Grit must be kept from a dry belt drive under a welding crawler by a cover that a dealer can take off downward without touching the shafts; 200 are needed a year. Measured from the shaft's axis midway between two gear cases, the cases' faces stand 45 mm to either end and the housing's flat underside lies 14.7 mm above, with M3 threads 20 mm along and 17 mm to each side. On the shaft are a coupling 19 mm across and 25 mm long in the middle, and an 18 mm pulley from 31 mm to past one case's face, whose belt rises through the housing; road wheels turn 12.5 mm to each side of the axis from 38.5 mm outward, and the pipe is 49 mm below.

The cover carries no load, so a printed PA12 trough with 1.7 mm walls is enough, and 200 a year would not repay a mould. It is open at the top for the belt and at both ends, where the gear cases close it with 0.3 mm to spare. Fine grit would pass that gap, so the guard is bedded in non-setting sealant along its top edges and at both ends; this still lets go when the guard is pulled down.

Between the road wheels it can be only 23 mm wide, which leaves 1 mm to each wheel and 0.8 mm inside to the pulley. Over the middle 68 mm it widens to 26 mm, so the coupling has 1.8 mm at its sides and 1.6 mm below. That wider part ends 4.5 mm short of the wheels.

A 3 mm flange, 42 mm wide, lies against the housing and takes four M3 screws from below. Nothing hooks round the shafts, so the guard drops straight out.

The part in CadQuery (millimetres):

```python
"""Belt guard. Shuts the dry bay between the gear cases, with belt and coupling, from below.

X runs along the shaft from midway between the cases; Z counts up from the pipe, so the shaft's axis lies at Z = 49.3.
"""

import cadquery as cq

CLEARANCE = {3: 3.4, 4: 4.5, 5: 5.5, 6: 6.6, 8: 9}
DECK = 64
AXLE_X = 70
CASE_T = 11.5
CASE_R = 25
CASE_X = (AXLE_X - CASE_R, 104)
TROUGH_X, TROUGH_Z, TROUGH_WALL, TROUGH_BULGE, TROUGH_FLANGE = CASE_X[0] - 0.3, 36.5, 1.7, (34, 13), (21, 3)
TROUGH_SCREWS = [(x, y) for x in (-20, 20) for y in (-17, 17)]

(bulge_x, bulge_y), (flange_y, flange_t) = TROUGH_BULGE, TROUGH_FLANGE
height = DECK - TROUGH_Z

trough = cq.Workplane("XY").workplane(offset=TROUGH_Z).rect(2 * TROUGH_X, 2 * CASE_T).extrude(height)
bulge = (
    cq.Workplane("XY")
    .workplane(offset=TROUGH_Z)
    .rect(2 * bulge_x, 2 * bulge_y)
    .extrude(height)
    .edges("|Z")
    .fillet(1)
)
flange = (
    cq.Workplane("XY")
    .workplane(offset=DECK - flange_t)
    .rect(2 * bulge_x, 2 * flange_y)
    .extrude(flange_t)
    .edges("|Z")
    .fillet(3)
    .faces(">Z")
    .workplane(origin=(0, 0, DECK))
    .pushPoints(TROUGH_SCREWS)
    .hole(CLEARANCE[3])
)
inside = (
    cq.Workplane("XY")
    .workplane(offset=TROUGH_Z + TROUGH_WALL)
    .rect(2 * TROUGH_X, 2 * (CASE_T - TROUGH_WALL))
    .extrude(height)
    .union(
        cq.Workplane("XY")
        .workplane(offset=TROUGH_Z + TROUGH_WALL)
        .rect(2 * (bulge_x - TROUGH_WALL), 2 * (bulge_y - TROUGH_WALL))
        .extrude(height)
    )
)

result = trough.union(bulge).union(flange).cut(inside)
```
